This is the visible left flank of a cleaning robot, which also carries a light and a side camera and comes off for repairs. With x rearward from the robot's middle and z from the floor, its face lies about 222 mm from the centreline; it may be fixed to M4 threads in the base plate's underside (z 121; x −132, −24, 138 and 180, 201 to 208 mm out) and in the top frame's upper face (z 460; x 40 and 160, 187 and 186 mm out). It meets a rim at z 494 rising 45 mm per metre, a rear panel 198 mm out, and a front shell along a line from x −110, z 139 to x −6, z 494. Below it a skirt, which pulls off, reaches up to z 118, and ahead of the panel's foot a trim ends at x −164. It takes a 249 × 13 mm light from x −57, z 230 to x 21, z 453 between its end centres, and a 124 × 31 mm camera pod at x 151, z 390, tilted 53 degrees. Wet cloths, detergent, knocks; 1,500 a year.

A bowed face with seats and fixings in it repays a mould at this volume, so the panel is injection-moulded ABS, 3 mm thick, and painted.

No screw shows. Six tabs, 20 mm wide at the tip and about 24 mm at the wall, grow from the inside: four lie under the base plate and two on the top frame. Their slots open inward, so with the screws loosened the panel draws straight off sideways. Moulding shrinkage may spread by 0.15% either way. Along the panel, across the slots, that is 0.47 mm on the 312 mm between the end screws, or 0.23 mm at each, and a slot leaves its M4 screw 0.3 mm to either side. Upward it is 0.5 mm on the 339 mm between the faces of base plate and top frame; the upper tabs, 30 mm from screw to wall, take that up by bending, under less than 10 N each.

Solid tabs would be 2.9 to 3.2 mm thick where they meet the 3 mm wall, and would leave sink marks on the painted face. So each tab is a web, 1.7 to 1.8 mm thick at the wall, or 60% of it at most. It keeps its full height only in two ribs, as thin as the web, that run beside the slot and on to the wall; screw head and plate bear on these. Web and ribs thin toward the tip, so that the mould draws off them: the web to 1.0 mm on the upper tabs and 1.2 mm on the lower, the ribs, which the slot trims, to 0.8 and 0.9 mm. But the seats under the screws stand 0.15 mm proud of the ribs behind them, on either face, and would lock the mould. Before it is made, the seats must be left out, so that the ribs taper evenly from wall to tip; the screws then draw each tab the 0.2 mm to its plate.

The camera pod needs a flat place on a curved flank. A raised seat of its own 124 × 31 mm outline gives it that, with two 3.2 mm holes 90 mm apart for screws from inside and a 9 mm hole for the cable.

The light drops into a slot with 0.1 mm of play all round. The slanted front edge is bevelled down to the front shell, and the top edge stays 0.5 mm below the rim.

The model, in CadQuery:

```python
"""Left panel."""

import math
import cadquery as cq


class Plan:
    def __init__(self, front, front_r, nose_r, half, widest, side_r, tail_r, rear, rear_r):
        self.front, self.front_r, self.nose_r = front, front_r, nose_r
        self.half, self.widest, self.side_r = half, widest, side_r
        self.tail_r, self.rear, self.rear_r = tail_r, rear, rear_r


WALL = 3
SKIRT = Plan(-286, 650, 92, 234, 155, 5800, 36, 288, 680)
SHOULDER = Plan(-268, 640, 85, 221, 60, 2600, 26, 268, 560)  # the silver panels under the rim
RAKE = 0.045  # the rim's rise toward the rear
SKIRT_Z = (33, 47, 104, 118)  # lower edge, both creases, upper edge
TRIM_END, TRIM_Z = -164, (139, 146)
PANEL_Y = 198  # seam of side and rear panels
PANEL_FOOT, PANEL_PEAK = -110, -6  # the slanted front edge of the side panel
RIM_Z = (482, 494, 498, 505, 514)  # at x = 0: lower edge in front and behind, crease, upper edge behind and in front
FACE = [(115, -267, 630, 82), (230, -264, 630, 85), (330, -262, 630, 88), (400, -259, 630, 90), (440, -252, 590, 92), (462, -270, 460, 98), (490, -286, 410, 101)]  # height, front, bow, corner radius
FACE_HALF = (215, 217)
STRIP_ENDS = ((-57, 230), (21, 453))
STRIP_W = 13
POD_AT = (151, 390)
POD_ANGLE = 53
POD_Y = 222.3
POD_BASE = (124, 31)
POD_SCREW = 45
TAB_W, TAB_REACH, TAB_DRAFT = 26, 19, 0.01  # slotted tabs hold the panels to base plate and top frame
TAB_ROOT, TAB_RIB_Y = 1.8, 2.85  # web and ribs at the wall, 60% of its thickness against sink marks; the ribs' distance from the tab's middle
SKIRT_SCREWS = [(-132, 201), (-24, 204), (138, 208), (180, 208)]
PANEL_SCREWS = [(40, 187), (160, 186)]
TOP_Z, FRAME_T = 456, 4
FRAME_TOP = TOP_Z + FRAME_T


def across(y):
    """The workplane at y in which a sketch has (x, z); it extrudes toward -y."""
    return cq.Workplane("XZ", origin=(0, y, 0))


def blend(*wires):
    return cq.Solid.makeLoft(list(wires), True)


def inset(p, d):
    return Plan(p.front + d, p.front_r - d, p.nose_r - d, p.half - d, p.widest, p.side_r - d, p.tail_r - d, p.rear - d, p.rear_r - d)


def bow(a, middle, b):
    """Poles of the cubic curve that follows the arc through three points."""
    chord, rise = b - a, middle - (a + b) * 0.5
    push = chord * ((1 - (2 * rise.Length / chord.Length) ** 2) / 3)
    return [a, a + push + rise * (4 / 3), b - push + rise * (4 / 3), b]


def arcs(p, z, rake=0):
    """The plan's eight arcs at height z, rising by rake toward the rear."""
    front = cq.Vector(p.front + p.front_r, 0)
    side = cq.Vector(p.widest, p.half - p.side_r)
    rear = cq.Vector(p.rear - p.rear_r, 0)

    def corner(centre, big, r, way):
        a, b, span = big - r, p.side_r - r, side - centre
        along = (a * a - b * b + span.Length**2) / (2 * span.Length)
        unit = span.normalized()
        at = centre + unit * along + cq.Vector(-unit.y, unit.x) * (way * math.sqrt(a * a - along * along))
        u, v = (at - centre).normalized(), (at - side).normalized()
        return [at + u * r, at + (u + v).normalized() * r, at + v * r]

    nose, tail = corner(front, p.front_r, p.nose_r, -1), corner(rear, p.rear_r, p.tail_r, 1)[::-1]
    half = [*nose, side + ((nose[2] + tail[0]) * 0.5 - side).normalized() * p.side_r, *tail]
    ring = [*half, cq.Vector(p.rear, 0), *(cq.Vector(q.x, -q.y) for q in half[::-1]), cq.Vector(p.front, 0), half[0]]
    ring = [cq.Vector(q.x, q.y, z + rake * q.x) for q in ring]
    return [bow(*ring[k:k + 3]) for k in range(0, 16, 2)]


def closed(net):
    return cq.Wire.assembleEdges([cq.Edge.makeBezier(poles) for poles in net])


def hull(rows, wall=0):
    """A body through rows (z, plan) or (z, plan, rake), less a wall."""
    return blend(*(closed(arcs(inset(plan, wall), z, *rake)) for z, plan, *rake in rows))


def flowing(nets, steps=40):
    """A smooth body that starts and ends on its first and last outline, and leans toward those between."""
    degree = len(nets) - 1

    def section(t):
        shares = [math.comb(degree, k) * t**k * (1 - t) ** (degree - k) for k in range(degree + 1)]
        return closed([
            [sum((pole * share for pole, share in zip(poles, shares)), cq.Vector(0, 0, 0)) for poles in zip(*patch)]
            for patch in zip(*nets)
        ])

    return cq.Solid.makeLoft([section(k / steps) for k in range(steps + 1)])


def tab(x, y, z, way, length, full=TAB_REACH):
    """A drafted web with an open slot for the screw at x, y, and two ribs that seat it; it reaches its wall along way (degrees), and its ribs a wall's thickness in height at full."""
    def section(u, w, t, v=0):
        return cq.Workplane("YZ", origin=(u, v, WALL / 2)).rect(w, t).val()

    def thin(u):
        return TAB_ROOT + 2 * TAB_DRAFT * (u - length + 9)  # the wall's inner face is at least 9 short of the length

    def high(u):
        return WALL + 2 * TAB_DRAFT * (u - full)

    crest = [(-7, high(-7)), (-4, high(-4)), (-2.5, WALL), (2.5, WALL), (4, high(4)), (length, high(length))]  # with the screw's seat

    piece = cq.Workplane(obj=blend(section(-7, TAB_W - 6, thin(-7)), section(length, TAB_W, thin(length))))
    for v in (-TAB_RIB_Y, TAB_RIB_Y):
        piece = piece.union(cq.Workplane(obj=blend(*(section(u, thin(u), t, v) for u, t in crest))))
    slot = (
        cq.Workplane("XY")
        .polyline([(-8, -2.6), (2.25, -2.25), (2.25, 2.25), (-8, 2.6)])
        .close()
        .extrude(WALL)
        .edges("|Z and >X")
        .fillet(2.2)
    )
    return piece.cut(slot).rotate((0, 0, 0), (0, 0, 1), way).translate((x, y, z))


WAIST = [(SKIRT_Z[3] - 4, inset(SKIRT, 6)), (124, inset(SKIRT, 11)), (133, inset(SKIRT, 12))]


def silver_body(wall=0):
    return hull([*WAIST, (RIM_Z[2], SHOULDER, RAKE)], wall)


def dark_body(wall=0):
    """The front shell, which the panel overlaps: it leans back as it rises, then flares forward to the rim."""
    nets = []
    for z, front, front_r, nose in FACE:
        up = (z - WAIST[-1][0]) / (RIM_Z[2] - WAIST[-1][0])
        shares = (1 - up) / SKIRT.side_r, up / SHOULDER.side_r
        widest = (shares[0] * SKIRT.widest + shares[1] * SHOULDER.widest) / sum(shares)
        half = FACE_HALF[0] + (FACE_HALF[1] - FACE_HALF[0]) * up
        nets.append(arcs(inset(Plan(front, front_r, nose, half - 3 * up * (1 - up), widest, 1 / sum(shares), 30, 150, 900), wall), z))
    return flowing(nets)


def panel_edge(wall=0):
    """The side panel's outline; its front edge is a bevel down to the front shell."""
    def edge(y, grow):
        run = (PANEL_PEAK - PANEL_FOOT) / (RIM_Z[1] - TRIM_Z[0])
        z, shift, r = TRIM_Z[0] + grow, -grow * 0.75, 26 - grow
        foot = cq.Vector(PANEL_FOOT + shift + run * grow, z)
        a, b = cq.Vector(run, 1).normalized(), cq.Vector(-1, 0)
        half = math.acos(a.dot(b)) / 2
        start = foot + a * (r / math.tan(half))
        middle = foot + (a + b).normalized() * (r / math.sin(half) - r)
        end = foot + b * (r / math.tan(half))
        return (
            across(y)
            .moveTo(-200, 100)
            .lineTo(320, 100)
            .lineTo(320, 560)
            .lineTo(PANEL_FOOT + shift + run * (560 - TRIM_Z[0]), 560)
            .lineTo(start.x, start.y)
            .threePointArc((middle.x, middle.y), (end.x, end.y))
            .lineTo(-200, z)
            .close()
            .val()
        )

    return blend(edge(-240, -27 - wall * 1.4), edge(-PANEL_Y, 15 - wall * 1.4))


def strip_plane(y):
    (x0, z0), (x1, z1) = STRIP_ENDS
    return cq.Plane(origin=((x0 + x1) / 2, -y, (z0 + z1) / 2), xDir=(x1 - x0, 0, z1 - z0), normal=(0, -1, 0))


STRIP_L = round(math.dist(*STRIP_ENDS)) + STRIP_W


def pod_plane(y=POD_Y):
    """x runs along the pod, z out of the panel; its camera looks forward and down."""
    a = math.radians(POD_ANGLE)
    return cq.Plane(origin=(POD_AT[0], -y, POD_AT[1]), xDir=(math.cos(a), 0, -math.sin(a)), normal=(0, -1, 0))


def pod_seat(wall=0):
    """The flat seat of a pod."""
    return (
        cq.Workplane(pod_plane(POD_Y - wall))
        .rect(POD_BASE[0] - 2 * wall, POD_BASE[1] - 2 * wall)
        .extrude(-6)
        .edges("|Y")
        .fillet(4.5 - wall)
    )


def panel_body(wall=0):
    return cq.Workplane(obj=silver_body(wall)).intersect(cq.Workplane(obj=panel_edge(wall))).union(pod_seat(wall))


def make_left_panel():
    top = [(x, RIM_Z[1] + RAKE * x - 0.5) for x in (300, PANEL_PEAK + 11)]
    bounds = (
        across(-PANEL_Y - 0.5)
        .polyline([(TRIM_END + 0.5, SKIRT_Z[3]), (300, SKIRT_Z[3]), *top, (PANEL_PEAK - 9, RIM_Z[0] - 1.5), (TRIM_END + 0.5, 200)])
        .close()
        .extrude(60)
    )
    strip = (
        cq.Workplane(strip_plane(230))
        .rect(STRIP_L + 0.2, STRIP_W + 0.2)
        .extrude(-20)
        .edges("|Y")
        .fillet(STRIP_W / 2)
    )
    screws = cq.Workplane(pod_plane(POD_Y + 1)).pushPoints([(-POD_SCREW, 0), (POD_SCREW, 0)]).circle(3.2 / 2).extrude(-7)
    cable = cq.Workplane(pod_plane(POD_Y + 1)).circle(9 / 2).extrude(-7)

    panel = (
        panel_body()
        .cut(panel_body(WALL))
        .cut(cq.Workplane(obj=dark_body(-0.3)))
        .intersect(bounds)
        .cut(strip)
        .cut(screws)
        .cut(cable)
    )
    reach_to = cq.Workplane(obj=silver_body(WALL / 2))
    for places, z, reach in ((SKIRT_SCREWS, SKIRT_Z[3], 30), (PANEL_SCREWS, FRAME_TOP, 40)):
        for x, y in places:
            panel = panel.union(tab(x, -y, z, -90, reach).intersect(reach_to))
    return panel


result = make_left_panel()
```
